- Lower half of a swivelling cable outlet on a motor; eight leads pass up through it.
- Datum: pad face z = 0, swivel axis; the plug faces −y.
- Fixed base: bore 16.1 mm from z = 1.35 to 4.5, rim at 7.5. A stop recess, 10.2 mm radius and 2.2 mm deep, runs from 70° to 290°, or from −110° to 110° on the second outlet. Travel 200°.
- Bought rings for a 16 mm neck: snap ring 1.2 mm thick under z = 1.35, O-ring 13.5 × 1.5, tolerance ring from z = −5.3 to −0.3. Free depth 7 mm.
- Hood: 28 mm wide, lands at z = 33.5, M2.5 screws at (±9.6, 5). Its edge curves down to y ≈ −4. Its foot opening is 19.1 mm wide at z = 7.5 and narrows by 8° a side up to z = 11.
- Base screw heads, 5 mm wide at 14 mm radius, must come out with the hood off.
- 150 N up or down, 34.5 mm forward. IP65. 20,000 a year.

The shape joins a round neck to a half-open shell with posts, which is work for a die. Zinc casts the 2.5 mm wall and fine details well; only the neck, its grooves and the threads are cut.

The neck is 16 mm outside with an 11 mm way for the leads, and ends at z = −6.5. At the O-ring groove it is 13.8 mm outside and 11.4 mm inside. There 150 N × 34.5 mm = 5.2 Nm gives 5,200/139 = 37 MPa. The groove squeezes the O-ring by 23%.

A 20° lug at the back leaves 200° of the 220° recess. Standing square to the rear, it serves both outlets.

The front is left open so that the leads can be reached. There the floor is a wedge, 19 mm wide, on which the hood seats. Between wedge and wall a base screw can come out once the elbow is turned to it. A peg takes a cable tie, which keeps the swivel's twist from the solder joints.

The model, in build123d:

```python
"""Elbow."""

from functools import cache
from math import radians, tan
from build123d import *

BASE_H = 7.5
NECK_D = 16
NECK_BORE = 11
NECK_TIP = -6.5
NECK_GROOVE, RING_GROOVE = (6.9, 2.2, 4.2), (7.55, -0.15, 1.35)  # radius, from, to
LUG = 20
LUG_R = 10
LUG_H = 2.2
MOUTH_Z = 25
ELBOW_ROOM = 11.5
ELBOW_FLOOR = 11
PEG_Y = -8.4
PEG_TOP = 22
FLOOR_HALF, FLOOR_TAPER = 9.5, 8  # the hood seats on this wedge, which lets the base screws pass while the hood is off
ELBOW_ROWS = [  # y, half width, top and its radius, bottom and its radius
    (0, 14, 39.5, 1.2, 6, 5.5), (-4, 14, 39.5, 1.5, 5.8, 6), (-9, 14, 39.5, 2.8, 5.5, 8),
    (-14, 13.8, 39.3, 5.5, 6.5, 11), (-19, 13.3, 38.6, 9.5, 9.5, 12.2), (-23, 12.7, 37.8, 12.2, 12.2, 12.2)]
JOINT_Y, JOINT_Z, JOINT_R = -3.5, 33.5, 10
HOOD_SCREW = (9.6, 5)
HOOD_THREAD = 7.3


def corners(x, y):
    return [(x, y), (-x, y), (-x, -y), (x, -y)]


HOOD_SCREWS = corners(*HOOD_SCREW)[:2]


def spun(outline):
    """An outline of (radius, z) turned about z."""
    with BuildPart() as part:
        with BuildSketch(Plane.XZ):
            Polygon(*outline, align=None)
        revolve(axis=Axis.Z)
    return part.part


def filled(outline):
    """The same, closed along the axis."""
    return spun([(0, outline[0][1]), *outline, (0, outline[-1][1])])


def ring(bore, d, z0, z1):
    return spun([(bore / 2, z0), (d / 2, z0), (d / 2, z1), (bore / 2, z1)])


def groove(r, z0, z1):
    """What a groove to radius r takes off the outside."""
    return ring(2 * r, 2 * r + 6, z0, z1)


def tapped(places, d, pitch, z, depth, point=0.3):
    """Blind threads from z, with the drilled end beyond; a negative depth goes toward -z."""
    way, core = depth / abs(depth), d - pitch
    end = z + depth + way * 1.6 * pitch
    hole = spun([(0, z), (d / 2, z), (d / 2, z + depth), (core / 2, z + depth), (core / 2, end), (0, end + way * point * core)])
    return Part([Pos(*p) * hole.solid() for p in places])


def drafted(sketch, z, amount, taper):
    with BuildPart() as part:
        with BuildSketch(Plane.XY.offset(z)):
            add(sketch)
        extrude(amount=amount, taper=taper)
    return part.part


def stop_sector(r, angle, z0, z1):
    """A sector about z, centred on +x."""
    with BuildPart() as part:
        with BuildSketch(Plane.XZ.rotated((0, 0, -angle / 2))):
            Polygon((0, z0), (r, z0), (r, z1), (0, z1), align=None)
        revolve(axis=Axis.Z, revolution_arc=angle)
    return part.part


def elbow_section(y, half, top, top_r, bottom, bottom_r):
    lean = tan(radians(1))
    side = [(half - lean * (MOUTH_Z - bottom), bottom), (half, MOUTH_Z), (half - lean * (top - MOUTH_Z), top)]
    with BuildSketch(Plane.XZ.offset(-y)) as section:
        Polygon(*side, *[(-x, z) for x, z in side[::-1]], align=None)
        fillet(section.vertices().group_by(Axis.Y)[-1], top_r)
        fillet(section.vertices().group_by(Axis.Y)[0], bottom_r)
    return section.sketch


def hood_plan(r):
    """The inside of the hood from below: round at the back, square toward the mouth."""
    with BuildSketch() as plan:
        Circle(r)
        Rectangle(2 * r, r + 6, align=(Align.CENTER, Align.MAX))
        fillet(plan.vertices().group_by(Axis.Y)[0], r - 5)
    return plan.sketch


def elbow_room():
    """The inside of the elbow, round its two screw posts."""
    post = filled([(2.9, ELBOW_FLOOR), (2.4, JOINT_Z + 1)])
    return filled([(ELBOW_ROOM - 0.3, ELBOW_FLOOR), (ELBOW_ROOM, JOINT_Z + 1)]) - [Pos(*p) * post for p in HOOD_SCREWS]


@cache
def elbow_shape():
    """Elbow and hood as one: round at the back, flowing into a nearly round end toward the plug."""
    with BuildPart() as part:
        sections = [elbow_section(*row) for row in ELBOW_ROWS]
        loft(sections)
        revolve(split(sections[0], Plane.YZ, mode=Mode.PRIVATE), Axis.Z, 180)
        split(bisect_by=Plane.XY.offset(BASE_H))
    return part.part


def behind_joint():
    """What lies under and behind the curved joint between elbow and hood."""
    with BuildPart() as part:
        with BuildSketch(Plane.YZ) as side:
            Polygon((JOINT_Y - 0.8, 0), (40, 0), (40, JOINT_Z), (JOINT_Y, JOINT_Z), align=None)
            fillet(side.vertices().sort_by_distance((JOINT_Y, JOINT_Z, 0))[0], JOINT_R)
        extrude(amount=40, both=True)
    return part.part


@cache
def elbow_casting():
    with BuildPart() as part:
        add(elbow_shape())
        add(behind_joint(), mode=Mode.INTERSECT)
        add(drafted(hood_plan(FLOOR_HALF), BASE_H, ELBOW_FLOOR - BASE_H, FLOOR_TAPER))  # floor
        add(elbow_room(), mode=Mode.SUBTRACT)
        add(Pos(0, PEG_Y) * filled([(1.5, ELBOW_FLOOR), (1.25, PEG_TOP)]))  # peg for the cable tie
        add(filled([(NECK_D / 2 + 0.45, BASE_H - LUG_H + 0.1), (NECK_D / 2 + 0.5, BASE_H)]))
        add(Rot(0, 0, 90) * stop_sector(LUG_R, LUG, BASE_H - LUG_H + 0.1, BASE_H))
    return part.part


def wire_way():
    return filled([(NECK_BORE / 2, NECK_TIP - 1), (NECK_BORE / 2 + 0.3, ELBOW_FLOOR - 1), (NECK_BORE / 2 + 1.3, ELBOW_FLOOR)])


NECK_OUTLINE = [(NECK_D / 2 - 1.1, NECK_TIP), (NECK_D / 2, NECK_TIP + 1.8), (NECK_D / 2, BASE_H - LUG_H + 0.1)]

with BuildPart() as part:
    add([elbow_casting(), filled(NECK_OUTLINE)])
    add([groove(*NECK_GROOVE), groove(*RING_GROOVE)], mode=Mode.SUBTRACT)
    add(wire_way(), mode=Mode.SUBTRACT)
    add(tapped(HOOD_SCREWS, 2.5, 0.45, JOINT_Z, -HOOD_THREAD), mode=Mode.SUBTRACT)

result = part.part
```
